A toy quadcopter of 115 g bumps into walls at up to 0.5 m/s, and a guard on each of its four pods must meet the wall before the blades do, whether the wall is square to the arm or at 45 degrees either way. In mm from the rotor axis, x outward and z from the ground, the blades sweep a radius of 70 above z = 42, and the pod is a cylinder of radius 13.5 with two holes along x at z = 27: 3.46 across at y = 8.3 and 2.96 at y = -8.3, each opening behind a wall that ends at x = 5.6. Owners replace it by hand; it must give way before the arm, which yields at an estimated 6 N on the guard's tip. It may reach 90 from the axis, and 400,000 are made a year.

A bow on the outer side is enough, because the wall comes from within 45 degrees of the arm. The rod runs out under the disc and rises 11.9 mm to the bow, whose outer edge is 83 mm from the axis. Against a wall at 45 degrees it stands 74.8 mm out, 4.8 mm beyond the blades.

Polypropylene bends far without breaking. With a rod of 3.6 x 2.8 mm I expect it to fold at about 5 N, just under the arm's limit; that needs testing.

Two split pegs snap behind the holes' inner ends with 0.35 mm barbs. Each half of the larger peg is 1 mm thick and flexes over 3.65 mm, a strain of 1.5 x 1 x 0.35 / 3.65² = 4 %, fine for PP. The pegs differ in diameter, so the bow can't be fitted pointing down. A yoke joins the rod's flared ends against the pod. Injection moulding makes it all in one piece.

CAD program (CadQuery, mm):

```python
"""Guard."""

import cadquery as cq

SEAM = 27
POD_R = 13.5
GUARD_LINE = [(9.5, 8.3, SEAM), (30, 17.8, SEAM), (50, 27.4, 29.2), (65, 33.3, 34), (75, 28.3, 37.3), (80, 16, 38.6), (81.2, 0, 38.9)]
GUARD_W, GUARD_H, YOKE_T, YOKE_H, PAD_ANGLES = 3.6, 2.8, 1.5, 3.2, (20, 54)
PAD_T, PAD_H, FLARE_L, FLARE = 2, 4.2, 9, 0.5  # each rod flares into a pad on the yoke
PEG_Y = 8.3
PEG_BARB = 0.35
PEG_SLIT_X = 8.7
PEGS = [(PEG_Y, 3.5, 1.5), (-PEG_Y, 3, 1.2)]  # y, diameter, slit: unequal, so the guard fits only bow up
LUG_X = 5.6


def split_peg(d, slit):
    """Along x. The barbs go in on 18 degrees and let go on 38."""
    radius, crest, tip = d / 2, LUG_X - 0.55, LUG_X - 2.3
    barb = (
        cq.Workplane("XZ")
        .polyline([(LUG_X, 0), (LUG_X, radius - 0.4), (crest + 0.05, radius), (crest - 0.1, radius), (tip, radius - 0.55), (tip, 0)])
        .close()
        .revolve(360, (0, 0, 0), (1, 0, 0))
    )
    slot = cq.Workplane("XY").slot2D(2 * PEG_SLIT_X, slit).extrude(d, both=True)
    return (
        cq.Workplane("YZ", origin=(crest, 0, 0))
        .circle(radius)
        .extrude(POD_R - crest)
        .union(barb.translate((0, PEG_BARB, 0)))
        .union(barb.translate((0, -PEG_BARB, 0)))
        .cut(slot)
    )


def rod_section(line, distance, more=0):
    position = distance / line.Length()
    heading = line.tangentAt(position)
    plane = cq.Plane(line.positionAt(position), cq.Vector(0, 0, 1).cross(heading), heading)
    return cq.Workplane(plane).ellipse(GUARD_W / 2 + 2 * more, GUARD_H / 2 + more)


def make_guard():
    line = cq.Workplane("XY").spline(GUARD_LINE + [(x, -y, z) for x, y, z in GUARD_LINE[-2::-1]]).val()
    length, (pad_start, pad_end) = line.Length(), PAD_ANGLES

    path = line.trim(line.paramAt(FLARE_L / length), line.paramAt(1 - FLARE_L / length))
    rod = rod_section(line, FLARE_L).sweep(path, transition="transformed")
    guard = rod
    for end, root in (("<Y", length - 0.5), (">Y", 0.5)):
        neck = rod.faces(end).val().outerWire()
        flare = cq.Solid.makeLoft([rod_section(line, root, FLARE).val(), neck], True)
        guard = guard.union(cq.Workplane(obj=flare))
    guard = guard.cut(cq.Workplane("XY", origin=(0, 0, SEAM)).cylinder(2 * PAD_H, POD_R + YOKE_T / 2))

    # the yoke and its pads lie against the pod
    for start, arc, thick, high in (
        (-pad_start - 1, 2 * pad_start + 2, YOKE_T, YOKE_H),
        (pad_start, pad_end - pad_start, PAD_T, PAD_H),
        (-pad_end, pad_end - pad_start, PAD_T, PAD_H),
    ):
        section = cq.Sketch().push([(POD_R + thick / 2, SEAM)]).rect(thick, high).reset().vertices().fillet(0.6)
        band = cq.Workplane("XZ").placeSketch(section).revolve(arc, (0, 0, 0), (0, 1, 0))
        guard = guard.union(band.rotate((0, 0, 0), (0, 0, 1), start))

    pod = cq.Workplane("XY", origin=(0, 0, SEAM)).cylinder(2 * PAD_H, POD_R + PAD_T / 2)
    for y, d, slit in PEGS:
        guard = guard.union(split_peg(d, slit).translate((0, y, SEAM)).intersect(pod))
    return guard


result = make_guard()
```
